Job: the inner half of a pool robot's handle. The handle is a hollow bar that floats and is also the grip by which the robot is lifted. Datum: the pivot axis and the robot's mid-plane; z runs from the pivots toward the grip, x across the robot, in mm.

- The outer half joins it at z = 216, watertight. That half has 4.2 sockets at x = ±115, on the centreline, in posts 7.5 across that end at z = 216.
- Two arms meet its ends on a seam from x = ±188 at z = 187 to x = ±177 at z = 216. They are 88 wide there.
- The two halves together hold at least 0.75 L of air, near the ends, and stay dry at 3 m depth.
- A hand round the middle lifts with 220 N, away from the pivots. The closed bar is 26 deep there.
- Nothing may come closer to the pivot axis than 165.
- Sun, chlorine.
- Quantity: 30,000 a year.

The bar needs volume at its ends and a slim middle for the hand. This half swells to 86 mm wide at the floats and narrows to 34 mm at the grip. Its inner face lies at z = 187 under the floats and 203 at the grip.

The lift governs the grip. Taken as a beam on the arms, 220 N x 354 mm / 4 = 19.5 N m. The closed section, 34 x 26 mm with 2.5 mm walls, has an inertia of about 16,000 mm⁴, so the stress is about 16 MPa. ASA carries that and stands the sun.

Near each end, at x = ±174.5, a 3 mm bulkhead shuts the air in, so the chamber doesn't rely on the arms' joint. A post at x = ±115 ends in a 4 mm peg that enters the other half's socket. It aligns the two for welding and props the shell against the water's pressure. At 3 m depth, 0.03 MPa on a post's share of about 50 x 55 mm is 80 N. The round post alone is 4.4 mm across on a 4.2 mm socket, which leaves a ring 0.1 mm wide, or 1.5 mm². That ring would see over 50 MPa and yield, and the post would sink into the socket. So four ribs 1.2 mm thick widen each post to 7 mm, up to z = 216. They bear on the other half's 7.5 mm post with about 8 mm² in all, at 10 MPa.

As an open half shell it leaves an injection mould straight along z.

CAD program (build123d, mm):

```python
"""Float base."""

import functools
import math
from bisect import bisect
from itertools import accumulate
from build123d import *

DRAFT = 0.7
CORNER_R = 1  # of inside corners
CREASE, HANDLE_WALL = 216, 2.5
FLOAT_ROWS = [(50, 15, 205, 227), (57, 25, 197, 235), (70, 33, 192, 242), (92, 40, 188, 249), (125, 43, 187, 253), (160, 43, 187, 254), (196, 43, 187, 254)]
GRIP_ROWS = [(-66, 22, 199, 233), (-35, 18, 202, 230), (0, 17, 203, 229), (35, 18, 202, 230), (66, 22, 199, 233)]
BULKHEAD, FLOAT_PEG = 174.5, 115
ARM_SEAM = [(-30, 201, 0), (178, 191, 40), (CREASE, 177, 10), (272, 175.5, 0)]
CUT = Mode.SUBTRACT
ON_BASE = (Align.CENTER, Align.CENTER, Align.MIN)


def slope(degrees):
    return math.tan(math.radians(degrees))


def rectangle(u0, u1, v0, v1, radius=0):
    return [(u0, v0, radius), (u1, v0, radius), (u1, v1, radius), (u0, v1, radius)]


def outline(corners, inset=0.0):
    """A face through corners (u, v, radius) that run anticlockwise, drawn in by inset."""
    points, bends = [Vector(u, v) for u, v, _ in corners], []
    for k, (point, (*_, radius)) in enumerate(zip(points, corners)):
        a, b = (point - points[k - 1]).normalized(), (points[(k + 1) % len(points)] - point).normalized()
        turn = math.atan2(a.cross(b).Z, a.dot(b))
        point += Vector(0, 0, 1).cross(a + b) * (inset / (1 + a.dot(b)))
        reach = max(radius - math.copysign(1, turn) * inset, 0.3) * math.tan(abs(turn) / 2) if radius else 0
        bends.append((point - a * reach, a, point + b * reach))
    edges = []
    for k, (start, heading, end) in enumerate(bends):
        edges.append(Edge.make_line(bends[k - 1][2], start))
        if start != end:
            edges.append(Edge.make_tangent_arc(start, heading, end))
    return Face(Wire(edges))


def prism(corners, z0, z1, draft=DRAFT, inset=0.0, on=Plane.XY):
    """An outline drawn from z0 to z1, narrowing by the draft."""
    if not draft:
        return Solid.extrude(on.offset(z0) * outline(corners, inset), on.z_dir * (z1 - z0))
    ends = (0, z0), (abs(z1 - z0) * slope(draft), z1)
    return Solid.make_loft([on.offset(z) * outline(corners, inset + lean).outer_wire() for lean, z in ends], ruled=True)


def pad(corners, z0, z1, mode=Mode.ADD, **how):
    """Adds a drafted pad or rib to the part, or cuts a pocket."""
    add(prism(corners, z0, z1, **how), mode=mode)


def peg(d, z0, z1, mode=Mode.ADD, draft=DRAFT):
    """Adds a round boss to the part, or cuts a hole: d across at z0, narrowing by the draft toward z1."""
    length, turn = abs(z1 - z0), (0 if z1 > z0 else 180, 0, 0)
    with Locations((0, 0, z0)):
        if draft:
            Cone(d / 2, d / 2 - length * slope(draft), length, rotation=turn, align=ON_BASE, mode=mode)
        else:
            Cylinder(d / 2, length, rotation=turn, align=ON_BASE, mode=mode)


def section(x, y0, y1, z0, z1, n, mid, draft, side):
    """The upper (side 1) or lower (-1) half of an outline across X: y0 to y1 wide at height mid; n 2 is an ellipse."""
    y, half, high = (y0 + y1) / 2, (y1 - y0) / 2, (z1 if side > 0 else z0) - mid
    lean = min(slope(draft) * abs(high), 0.6 * half)
    turns = [k * math.pi / 400 for k in range(401)]
    rise = [abs(math.sin(t)) ** (2 / n) if 0 < k < 400 else 0 for k, t in enumerate(turns)]
    fine = [Vector(x, y + (half - lean * r) * math.copysign(abs(math.cos(t)) ** (2 / n), math.cos(t)), mid + high * r) for t, r in zip(turns, rise)]
    run = [0, *accumulate((b - a).length for a, b in zip(fine, fine[1:]))]
    spots = [(bisect(run, s := run[-1] * k / 12) - 1, s) for k in range(1, 12)]
    points = [fine[0], *(fine[i] + (fine[i + 1] - fine[i]) * ((s - run[i]) / (run[i + 1] - run[i])) for i, s in spots), fine[-1]]
    ways = [(b - a).normalized() * (run[-1] / 12) for a, b in (fine[:2], fine[-2:])]
    return Wire([Edge.make_spline(points, ways, parameters=list(range(13)), scale=False), Edge.make_line(fine[-1], fine[0])])


def even(rows, count=18):
    """Rows at even steps, on curves that pass through the given ones and never overshoot them."""
    steps = [math.hypot(b[0] - a[0], max(abs(v - u) for u, v in zip(a[1:5], b[1:5]))) for a, b in zip(rows, rows[1:])]
    rates = [[(v - u) / h for u, v in zip(a, b)] for a, b, h in zip(rows, rows[1:], steps)]
    slopes = [rates[0], *([2 * p * q / (p + q) if p * q > 0 else 0 for p, q in zip(a, b)] for a, b in zip(rates, rates[1:])), rates[-1]]
    out = []
    for i in range(count):
        s, k = i * sum(steps) / (count - 1), 0
        while k < len(steps) - 1 and s > steps[k]:
            s, k = s - steps[k], k + 1
        t, h = s / steps[k], steps[k]
        out.append([(1 + 2 * t) * (1 - t) ** 2 * a + t * (1 - t) ** 2 * h * p + t * t * (3 - 2 * t) * b + t * t * (t - 1) * h * q for a, b, p, q in zip(rows[k], rows[k + 1], slopes[k], slopes[k + 1])])
    return out


def half_body(rows, side, wall=0.0, dome=0.0, draft=3):
    """One half of a smooth body along X, or with a wall the room inside it; a dome of that depth closes its far end."""
    def grade(k, i):
        a, b = rows[max(k - 1, 0)], rows[min(k + 1, len(rows) - 1)]
        return math.hypot(1, (b[i] - a[i]) / (b[0] - a[0]))

    rows = [(r[0], *(r[i] + wall * grade(k, i) * (1 if i % 2 else -1) for i in range(1, 5)), *r[5:]) for k, r in enumerate(rows)]
    if dome:
        x, y0, y1, z0, z1, n, mid = rows[-1]
        rows += [(x + (dome - wall) * math.sqrt(1 - f * f), y0 * f, y1 * f, mid + (z0 - mid) * f, mid + (z1 - mid) * f, n, mid) for f in (0.97, 0.9, 0.8, 0.65, 0.5, 0.35, 0.2)]
    return Solid.make_loft([section(*r[:6], r[6] - side * wall / 4, draft, side) for r in even(rows, 30 if dome else 14)])


def beyond_float():
    """All that lies outboard of both seams, seen from the float."""
    right = [(240, ARM_SEAM[0][0], 0), (240, ARM_SEAM[-1][0], 0), *((x, s, r) for s, x, r in ARM_SEAM[::-1])]
    return [Rot(0, 0, turn) * prism(right, -80, 80, 0, on=Plane.XZ) for turn in (0, 180)]


@functools.cache
def float_form(side, wall):
    """Half of the bar, two floats and the grip, or with a wall the room in it. Z runs from the pivots to the grip."""
    def body(rows):
        return half_body([(x, -w, w, low, high, 2.1 if side > 0 else 2.8, CREASE) for x, w, low, high in rows], side, wall, draft=10)

    bulb = body(FLOAT_ROWS)
    return body(GRIP_ROWS).fuse(bulb, bulb.mirror(Plane.YZ))


def float_shell(side):
    with BuildPart() as part:
        add(float_form(side, 0))
        with BuildPart(mode=CUT) as room:
            add(float_form(side, HANDLE_WALL))
            for way in -1, 1:  # bulkheads that shut the air in
                pad(rectangle(*sorted((way * BULKHEAD, way * (BULKHEAD + 3))), -60, 60), CREASE - 2 * side, CREASE + 45 * side, CUT, draft=-0.6)
            fillet([e for e in room.edges() if BULKHEAD - 1 < abs(e.center().X) < BULKHEAD + 4 and e.bounding_box().size.Z > 10], CORNER_R)
            with Locations((FLOAT_PEG, 0), (-FLOAT_PEG, 0)):  # posts that locate the halves and bear the water's pressure
                peg(7.5 if side > 0 else 4.4, CREASE - side, CREASE + 40 * side, CUT, draft=-0.5)
                if side < 0:  # four ribs widen the post, which would else sink into the other half's socket
                    for u, v in (3.5, 0.6), (0.6, 3.5):
                        pad(rectangle(-u, u, -v, v), CREASE - side, CREASE + 40 * side, CUT, draft=-0.5)
        add(beyond_float(), mode=CUT)
    return part.part


with BuildPart() as part:
    add(float_shell(-1))
    with Locations((FLOAT_PEG, 0), (-FLOAT_PEG, 0)):
        peg(4, CREASE, CREASE + 3, draft=3)

result = part.part
```
